This part stands a 10 kg robot arm on a workshop stand, where coolant splashes, and carries its first joint; 1,500 are needed a year. From the stand's face, four M8 bolts lie on a 170 mm circle from 0° and two 8 mm dowels on it at 9° and 189°, the bolts being tightened from above past a 148 mm housing; at 80 mm height the joint seats with a 111.92 mm pilot 2.5 mm high, twelve M5 screws on 132 mm from 0° reaching 10 mm in, and a 5 mm dowel at 15°; at the joint's zero, a 1.6 mm notch in its housing's rim stands at 90° and needs a like one below it. A supply socket with an M20 × 1.5 thread and 26 mm collar enters at 135°, 42 mm up, and is wired from below to the joint's centre and to earth, while the joint brings 460 N m of tilt, 460 N m of twist and 500 N of weight.

A hollow cone joins the wide bolt circle to the narrower joint, and at this volume I cast it in A356 in a gravity die, then machine the seats and paint it. It runs from 190 mm at the foot to 148 mm at the deck.

Tilt pulls each foot bolt with about 4 × 460 / (4 × 0.17) = 2.7 kN, which the 18 mm foot takes. V-shaped pockets open the cone over the bolts; their 9 mm root radius clears an M8 washer. Inside, bosses of 23 mm radius keep about 14 mm of metal behind each root.

The deck is 17 mm thick, so the M5 holes, drilled 14.1 mm deep, stay closed. Its 80 mm bore lets the wires through. The socket has a wall of 10 to 12 mm and a flat 30 mm seat, and an M4 thread in the deck takes the earth wire. Inner walls have draft, and a shallow rebate underneath takes a closing plate.

CAD program (FreeCAD, mm):

```python
"""Base."""

import math
import FreeCAD as App
import Part
from FreeCAD import Vector

SHOULDER_HEIGHT = 180
LEAD = 0.5  # lead-in chamfer
EDGE = 0.4  # break on the machined edges of castings that a hand meets
PILOT_DEPTH = 3
MARK_D = 1.587
PITCH = {3: 0.5, 4: 0.7, 5: 0.8}


class Size:
    """One size of joint."""

    def __init__(self, d, port_z, m, count, circle, pilot):
        self.d = d  # housing: barrel
        self.port_z = port_z  # from the seam to the port's axis
        self.m = m  # structural screws
        self.count = count
        self.circle = circle
        self.pilot = pilot
        self.r = d / 2
        self.tap_depth = 2 * m + 2.5  # takes the longest screw and the tap's lead
        self.dowel_angle = 180 / count


LARGE = Size(d=148, port_z=100, m=5, count=12, circle=132, pilot=112)
BASE_HEIGHT = SHOULDER_HEIGHT - LARGE.port_z
FOOT_D, FOOT_HEIGHT, FOOT_CIRCLE, FOOT_HOLE, POCKET_R, POCKET_ANGLE = 190, 18, 170, 9, 9, 40
FOOT_DOWEL, FOOT_DOWEL_ANGLE = 8, 9
BASE_DECK, BASE_BORE, HOLLOW_D, HOLLOW_TOP_D, BOSS_R, LAND_R = 17, 80, 168, 140, 23, 11
COVER_D, COVER_DEPTH, COVER_CIRCLE = 176, 4, 136
INLET_ANGLE, INLET_Z, INLET_R, INLET_WALL, INLET_M, INLET_SEAT = 135, 42, 80, 10, 20, 30
EARTH_SPOT = (-48, 0)
DRAFT = 2


def polar(r, angle):
    return r * math.cos(math.radians(angle)), r * math.sin(math.radians(angle))


def circle_of(d, count, start=0):
    return [polar(d / 2, start + 360 * k / count) for k in range(count)]


def turned(outside, inside=None):
    """The revolved solid: (diameter, z) up the outside and up the inside, or the axis if it is solid."""
    inside = inside or [(0, outside[0][1]), (0, outside[-1][1])]
    points = [Vector(d / 2, 0, z) for d, z in outside + inside[::-1]]
    section = Part.Face(Part.makePolygon(points + points[:1]))
    return section.revolve(Vector(0, 0, 0), Vector(0, 0, 1), 360)


def top(z):
    return App.Placement(Vector(0, 0, z), App.Rotation())


def under(z):
    return App.Placement(Vector(0, 0, z), App.Rotation(Vector(1, 0, 0), 180))


def side(angle, r, z):
    return App.Placement(Vector(*polar(r, angle), z), App.Rotation(Vector(0, 0, 1), Vector(*polar(1, angle), 0)))


def flipped(spots):
    return [(x, -y) for x, y in spots]


def pilot_of(kind, d, depth):
    """Diameter and depth of the drilled hole under a tap or reamer."""
    if kind == "tap":
        return round(d - PITCH[d], 1), depth + 2 * PITCH[d]
    return round(d - 0.2, 1), depth + 0.6


def cut_holes(part, table):
    """Cuts a table of holes out of the part in hand."""
    for name, kind, face, spots, d, depth, through in table:
        steps = [(d, depth)]
        if kind in ("tap", "ream") and not through:
            steps.append(pilot_of(kind, d, depth))
        inward = face.Rotation.multVec(Vector(0, 0, -1))
        for hole_d, hole_depth in steps:
            part = part.cut([Part.makeCylinder(hole_d / 2, hole_depth, face.multVec(Vector(x, y, 0)), inward)
                             for x, y in spots])
    return part


def dowel_seat(face, spots, d):
    return "dowel seat", "ream", face, spots, d - 0.02, d + 2, False


def output_spots(s):
    return circle_of(s.circle, s.count)


def dowel_spot(s):
    return [polar(s.circle / 2, s.dowel_angle)]


def pilot_recess(part, z, d, depth=PILOT_DEPTH):
    """Cuts the seat for a neighbour's pilot, with its lead-in."""
    part = part.cut(Part.makeCylinder(d / 2, depth, Vector(0, 0, z - depth)))
    return part.cut(Part.makeCone(d / 2, d / 2 + LEAD, LEAD, Vector(0, 0, z - LEAD)))


def break_edge(part, face, d):
    """Chamfers the rim of a round end face."""
    ring = turned([(d + 2, -EDGE - 1), (d + 2, 1)], [(d - 2 * EDGE - 2, 1)])
    return part.cut(ring.transformed(face.toMatrix()))


def inlet_face():
    return side(INLET_ANGLE, INLET_R, INLET_Z)


def foot_dowels():
    return circle_of(FOOT_CIRCLE, 2, FOOT_DOWEL_ANGLE)


def base_holes():
    deck = top(BASE_HEIGHT)
    return [("output screws", "tap", deck, output_spots(LARGE), LARGE.m, LARGE.tap_depth, False),
            dowel_seat(deck, dowel_spot(LARGE), LARGE.m),
            ("foot bolts", "drill", under(0), circle_of(FOOT_CIRCLE, 4), FOOT_HOLE, FOOT_HEIGHT, True),
            ("foot dowels", "ream", under(0), flipped(foot_dowels()), FOOT_DOWEL, 10, False),
            ("cover screws", "tap", under(COVER_DEPTH), circle_of(COVER_CIRCLE, 4), 3, 8, False),
            ("earth screw", "tap", top(BASE_HEIGHT - PILOT_DEPTH), [EARTH_SPOT], 4, BASE_DECK - PILOT_DEPTH, True),
            ("socket", "tap", inlet_face(), [(0, 0)], INLET_M, INLET_WALL + 3, True),
            ("zero mark", "notch", deck, [polar(LARGE.r, 90)], MARK_D, 2, False)]


def pocket_wire(z):
    """A V with a round root that clears a foot bolt's ISO 7089 washer."""
    r = POCKET_R + (z - FOOT_HEIGHT) * math.tan(math.radians(1))
    centre = FOOT_CIRCLE / 2
    tip = centre - r / math.sin(math.radians(POCKET_ANGLE))
    x, y = polar(60, POCKET_ANGLE)
    dy, dx = polar(r, POCKET_ANGLE)
    a, b = Vector(centre - dx, -dy, z), Vector(centre - dx, dy, z)
    c, d = Vector(tip + x, y, z), Vector(tip + x, -y, z)
    return Part.Wire([Part.Arc(a, Vector(centre - r, 0, z), b).toShape(),
                      Part.LineSegment(b, c).toShape(),
                      Part.LineSegment(c, d).toShape(),
                      Part.LineSegment(d, a).toShape()])


def base_hollow():
    """The room under the deck and the rebate for the cover, between the bolts' bosses"""
    ceiling, lean = BASE_HEIGHT - BASE_DECK, math.tan(math.radians(DRAFT))
    hollow = turned([(COVER_D + 0.2 * COVER_DEPTH, 0), (COVER_D, COVER_DEPTH), (HOLLOW_D, COVER_DEPTH), (HOLLOW_D - 2, FOOT_HEIGHT + 6),
                     (HOLLOW_TOP_D, ceiling - 3), (HOLLOW_TOP_D - 8, ceiling)])
    for spots, r in ((circle_of(FOOT_CIRCLE, 4), LAND_R), (foot_dowels(), FOOT_DOWEL)):
        for x, y in spots:
            hollow = hollow.cut(Part.makeCone(r - 0.1 * COVER_DEPTH, r, COVER_DEPTH, Vector(x, y, 0)))
    for x, y in circle_of(FOOT_CIRCLE, 4):
        hollow = hollow.cut(Part.makeCone(BOSS_R, BOSS_R + ceiling * lean, ceiling, Vector(x, y, COVER_DEPTH)))
    x, y = polar(INLET_R - INLET_WALL + 40, INLET_ANGLE)
    return hollow.cut(Part.makeCone(40, 40 + ceiling * lean, ceiling, Vector(x, y, COVER_DEPTH)))


def base_blank():
    blank = turned([(FOOT_D, 0), (FOOT_D - 1, FOOT_HEIGHT), (FOOT_D - 3, FOOT_HEIGHT + 2), (LARGE.d + 0.6, BASE_HEIGHT - 2),
                    (LARGE.d, BASE_HEIGHT)])
    pocket = Part.makeLoft([pocket_wire(FOOT_HEIGHT), pocket_wire(BASE_HEIGHT)], True, True)
    for k in range(4):
        blank = blank.cut(pocket.rotated(Vector(0, 0, 0), Vector(0, 0, 1), 90 * k))
    return blank.cut(Part.makeCone(BASE_BORE / 2, BASE_BORE / 2 + 0.05 * BASE_DECK, BASE_DECK, Vector(0, 0, BASE_HEIGHT - BASE_DECK)))


blank, hollow = base_blank(), base_hollow()
base = blank.cut(hollow)
base = pilot_recess(base, BASE_HEIGHT, LARGE.pilot)
base = break_edge(base, under(0), FOOT_D)
base = break_edge(base, top(BASE_HEIGHT), LARGE.d)
base = base.cut(Part.makeCylinder(INLET_SEAT / 2, 20, inlet_face().Base, Vector(*polar(1, INLET_ANGLE), 0)))
base = cut_holes(base, base_holes())

result = base.removeSplitter()
Part.show(result)
```
